A tilting crosshead hangs on two trunnions, and each needs a plain bearing in its pedestal. Measure from the pedestal's inner face. The pedestal is bored 125 mm through its 85 mm width, and a grease passage enters that bore radially at 42.5 mm. The journal is 109.8 mm in diameter. Its shoulder, 140 mm across, stands 5.5 mm inside the zero face and may push against the bearing. Radial load is up to 80 kN. The motion is slow: 135 degrees in a minute, back and forth, with long rests under load. Grinding dust and spatter are about. Running play should be near 0.2 mm. Two per machine, so 50 a year.

Slow swings and long rests under load suit a greased plain bearing better than rollers, which would stand on the same few lines and dent them. Phosphor bronze runs well on a steel journal and tolerates some grit. The pressure is 80,000 / (110 × 85) = 8.6 MPa.

The wall follows from the two diameters: 7.5 mm. A 5 mm flange, 140 mm across like the journal's shoulder, takes the end thrust and leaves 0.5 mm of float.

The outside is turned 0.09 mm over the pedestal's bore, for a press fit. Pressing closes the inside, so I bore it to 110.08 mm and expect 110 once it is in. One 6 mm hole through the wall meets the grease passage, and a 1 mm chamfer at each end of the bore leads the journal in.

It is turned from bronze tube in one chucking, so bore and outside run true; then the flange is faced and the hole drilled.

The part in OpenSCAD (millimetres):

```openscad
// Trunnion bush.

$fn = 240;

TIGHT = 0.09;
CLOSE_IN = 0.08;  // a bush is bored this much larger, for its bore shrinks as it is pressed in
PAD = [300, 85, 20];
BUSH_FLANGE = 5;
TRUNNION_D = 110;
TRUNNION_BODY = 140;
PEDESTAL_BORE = 125;
OIL_HOLE = 6;
eps = 1;

// The flange lies under z = 0.
module flanged_bush(bore, outside, length, flange) {
    r = (outside + TIGHT) / 2;
    inside = (bore + CLOSE_IN) / 2;
    end_chamfer = 1;
    flange_chamfer = 0.5;

    rotate_extrude()
        polygon([
            [inside, -BUSH_FLANGE + end_chamfer],
            [inside + end_chamfer, -BUSH_FLANGE],
            [flange / 2 - flange_chamfer, -BUSH_FLANGE],
            [flange / 2, -BUSH_FLANGE + flange_chamfer],
            [flange / 2, 0],
            [r, 0],
            [r, length - end_chamfer],
            [r - end_chamfer, length],
            [inside + end_chamfer, length],
            [inside, length - end_chamfer]
        ]);
}

// On a round face at that radius and height, with z pointing out.
module radial(r, z, way = 0) {
    rotate([0, 0, way])
        translate([r, 0, z])
            rotate([0, 90, 0])
                children();
}

difference() {
    flanged_bush(TRUNNION_D, PEDESTAL_BORE, PAD[1], TRUNNION_BODY);
    radial(PEDESTAL_BORE / 2, PAD[1] / 2, 90)
        translate([0, 0, -20])
            cylinder(d = OIL_HOLE, h = 20 + eps);
}
```
